Two of these stand face to face under the blade of a hammer-driven rope cutter and carry the rope on both sides of the cut, so 3,000 are needed a year. Measured from the rope's axis, the pair drops into an iron pocket 28 mm long (±0.02) and 62 mm wide with a round bottom of 31 mm radius, and must come out again with a hammer and drift from below; a blade 48 mm wide and 4.5 mm thick passes between them to 37 mm below the axis and may arrive 0.2 mm off line; a 54 mm plunger stops on their tips 22 mm above it. The rope measures up to 39.9 mm and may be taped, each die takes 50 kN from a blow through the rope, and the work is outdoors.

Wires are sheared against this edge, so the die is O1 tool steel, milled from flat bar, hardened to about 54 HRC and ground on its faces, then painted with the fits masked.

The seat radius of 20.75 mm gives a 41.5 mm opening, 1.6 mm over the largest rope. Below it 10.3 mm of steel backs the seat. Each die is 14.025 mm thick, ±0.005, so the pair is always 0.02 to 0.08 mm tight in the pocket and needs no fastener. A 0.5 mm chamfer on the back leads it in.

A step in the mating face forms half of the blade's channel: 49.2 mm wide, with 0.15 mm of play at the blade's face. One shape therefore serves both sides. The shoulder at the mouth has a 2 mm radius, to catch a blade that arrives off line. The inner corners of the tips are broken by only 0.3 mm, to keep a flat where the plunger lands.

The model, in CadQuery:

```python
"""Die. One of a pair that stand face to face on z = 0; the axis of the rope is Z."""

import cadquery as cq

ROPE_D = 38
ROPE_Z = 48
DIE_R, DIE_T, DIE_TOP = 31, 14, 70
DIE_ROUND, DIE_MOUTH, DIE_BREAK = 3, 2, 0.3
SEAT_R = (ROPE_D + 3.5) / 2  # room for new rope, up to 5% over size, with a soft band round the cut
DIE_PRESS, DIE_LEAD = 0.025, 0.5  # oversize at each wall of the pocket, which a hammer and drift overcome, and its lead-in
BLADE_PLAY, EDGE_PLAY, CHANNEL_R = 0.15, 0.6, 0.5  # channel between the dies
MOUTH_DEPTH = DIE_MOUTH + 2 * CHANNEL_R
BLADE_W = 48
BLADE_T = 4.5

tip, thick, wall = DIE_TOP - ROPE_Z, DIE_T + DIE_PRESS, BLADE_T / 2 + BLADE_PLAY
blank_r = DIE_R + DIE_PRESS

blank = (
    cq.Workplane("XY")
    .moveTo(-blank_r, tip)
    .lineTo(-blank_r, 0)
    .threePointArc((0, -blank_r), (blank_r, 0))
    .lineTo(blank_r, tip)
    .close()
    .extrude(thick)
)

# half of the blade's channel
channel = (
    cq.Workplane("XY")
    .box(BLADE_W + 2 * EDGE_PLAY, 4 * DIE_R, 2 * wall)
    .edges("|Y")
    .fillet(CHANNEL_R)
)

# the mouth runs across both tips, and its round shoulder leads the blade in
mouth = (
    cq.Workplane("XY")
    .box(4 * DIE_R, 2 * MOUTH_DEPTH, 2 * wall)
    .edges("|X")
    .fillet(CHANNEL_R)
    .translate((0, tip, 0))
)

die = (
    blank.faces(">Z")
    .edges()
    .chamfer(DIE_LEAD)
    .cut(channel)
    .cut(mouth)
    .edges(cq.selectors.NearestToPointSelector((0, tip, wall)))
    .fillet(DIE_MOUTH)
)

seat = (
    cq.Workplane("XY")
    .center(0, tip)
    .slot2D(2 * tip + 2 * SEAT_R, 2 * SEAT_R, 90)
    .extrude(thick)
)
outline = (
    blank.cut(seat)
    .edges("|Z")
    .edges(">Y")
    .edges(">>X[1] or >>X[-2]")
    .fillet(DIE_BREAK)
    .edges("|Z")
    .edges(">Y")
    .edges("<X or >X")
    .fillet(DIE_ROUND)
)

result = die.intersect(outline)
```
